How deep a robot's brush digs in is set by a screw that runs down inside a balance spring. This block holds both on the brush's beam.

Take the beam's vertical face and the centre line of its level T-slot as datum. The slot takes M5 nuts anywhere along it. The spring is 16.4 mm across and upright, with its axis 14 mm out from the face. Its lower end rests 33 mm below the slot line and its fitted length is 29 mm. The M6 adjusting screw shares that axis, is turned from above and locked with a nut on top.

Spring and screw together push up with at most 100 N. The setting must survive vibration, rain and wash water. Four per robot, so 1,200 a year.

The spring's upper end must sit 4 mm below the slot line, on the same axis as a threaded hole. A 50 mm length of 25 x 16 mm 6061 bar holds both, and sawn bar leaves little to machine.

Centred on the slot line, the block reaches 8 mm down, so a pocket 4 mm deep puts the spring's seat at the right height. The pocket is 17 mm wide: 0.6 mm of play, yet the spring can't walk. Above it 12 mm of M6 thread remain, two diameters, and the flat top takes the lock nut.

Two 5.5 mm holes, 34 mm apart, clear the pocket by almost 6 mm and take M5 screws through to the slot. The load tilts the block with 100 × 14 = 1,400 N mm. Over the 8 mm from screws to top edge that is 175 N, or 88 N a screw. The alloy itself resists the wet.

CAD program (CadQuery, mm):

```python
"""Depth block. Its back lies on y = 0, against the beam. The depth screw runs through it, inside the spring."""

import cadquery as cq

CLEAR = {3: 3.4, 4: 4.5, 5: 5.5, 6: 6.6, 8: 9}
BEAM_Y0 = 335
DEPTH_Y = 321
DEPTH_M = 6
BLOCK_W, BLOCK_L, BLOCK_H, BLOCK_SCREWS, BLOCK_POCKET = 50, 25, 16, 34, 4
SPRING_D = 16.4
SPRING_PLAY = 0.6

screw_y = DEPTH_Y - BEAM_Y0
block = (
    cq.Workplane("XY", origin=(0, -BLOCK_L / 2, 0))
    .box(BLOCK_W, BLOCK_L, BLOCK_H)
    .faces("<Z")
    .workplane(origin=(0, screw_y, 0))
    .cboreHole(DEPTH_M, SPRING_D + SPRING_PLAY, BLOCK_POCKET)
    .faces(">Y")
    .workplane(origin=(0, 0, 0))
    .pushPoints([(s * BLOCK_SCREWS / 2, 0) for s in (-1, 1)])
    .hole(CLEAR[5])
)

result = block
```
